- Holds an optical readhead 0.8 mm from the edge of a turning encoder ring, settable by 0.1 mm.
- Datum: a flat on the fixed housing (y = 0, outward positive), the stage's centre line (x = 0), and the readhead's mounting face (z = 0, positive away from the readhead).
- Readhead: 33 x 14 x 12 mm, 11 g, with M3 threads at x = -8 and 14, y = 30.5.
- Housing: the flat begins at z = 8.5, with M4 threads at x = ±12, z = 14. An earth screw at x = 0, z = 15 with an 8 mm washer and a cable lug must stay bare and in reach.
- Turning parts: a ring out to y = 8.5, up to z = 8; the encoder ring's face at z = -3.
- A fixed plate lies at z = 28.
- The carriage accelerates at up to 12 m/s². 60 a year.

The gap must hold while the carriage scans, so I want one stiff piece with no bend or joint. It is milled from 6061 bar, 36 mm wide, and black anodised.

An upright 14.5 mm deep and 19 mm high seats on the flat. From it a 4 mm shelf reaches out to y = 34.5 over the readhead's screws. Their 3.4 mm holes leave 0.2 mm each way to set the gap.

The turning ring lies between shelf and housing. A relief 10.5 mm deep and 9 mm high clears it by 2 mm outward and 1 mm in height.

Above the relief a 13 mm notch runs right through the upright, so the earth screw bears on the housing itself and can be tightened from outside. The two legs that remain are 11.5 mm wide. Each takes an M4 screw with its 8 mm counterbore, sunk 5 mm.

CAD program (build123d, mm):

```python
"""Readhead bracket. About a point in the plane that seats on the housing, level with the shelf's underside."""

from build123d import *

CLEAR = {3: 3.4, 4: 4.5, 5: 5.5, 6: 6.6}  # ISO 273, medium
COUNTERBORE, SINK = {3: 6, 4: 8, 5: 9.5}, 5  # for ISO 4762 heads
HEAD_SCREWS = ((-8, 100), (14, 100))
BRACKET_W, BRACKET_H, SHELF_T, BRACKET_BACK, SHELF_TIP = 36, 19, 4, 84, 104
BRACKET_RELIEF, BRACKET_SCREWS, BRACKET_SCREW_Z = (80, 9), (-12, 12), 14
EARTH_NOTCH = 13
HOUSING_FLAT = 69.5

back = (Align.CENTER, Align.MIN, Align.MIN)
with BuildPart() as bracket:
    Box(BRACKET_W, BRACKET_BACK - HOUSING_FLAT, BRACKET_H, align=back)
    Box(BRACKET_W, SHELF_TIP - HOUSING_FLAT, SHELF_T, align=back)
    Box(BRACKET_W, BRACKET_RELIEF[0] - HOUSING_FLAT, BRACKET_RELIEF[1], align=back, mode=Mode.SUBTRACT)
    with Locations(*[(x, y - HOUSING_FLAT) for x, y in HEAD_SCREWS]):
        Hole(CLEAR[3] / 2)
    with Locations((0, 0, BRACKET_RELIEF[1])):  # lays the housing bare for the earth screw
        Box(EARTH_NOTCH, BRACKET_BACK - HOUSING_FLAT, BRACKET_H, align=back, mode=Mode.SUBTRACT)
    with Locations(*[Pos(x, BRACKET_BACK - HOUSING_FLAT, BRACKET_SCREW_Z) * Rot(X=-90) for x in BRACKET_SCREWS]):
        CounterBoreHole(CLEAR[4] / 2, COUNTERBORE[4] / 2, SINK)

result = bracket.part
```
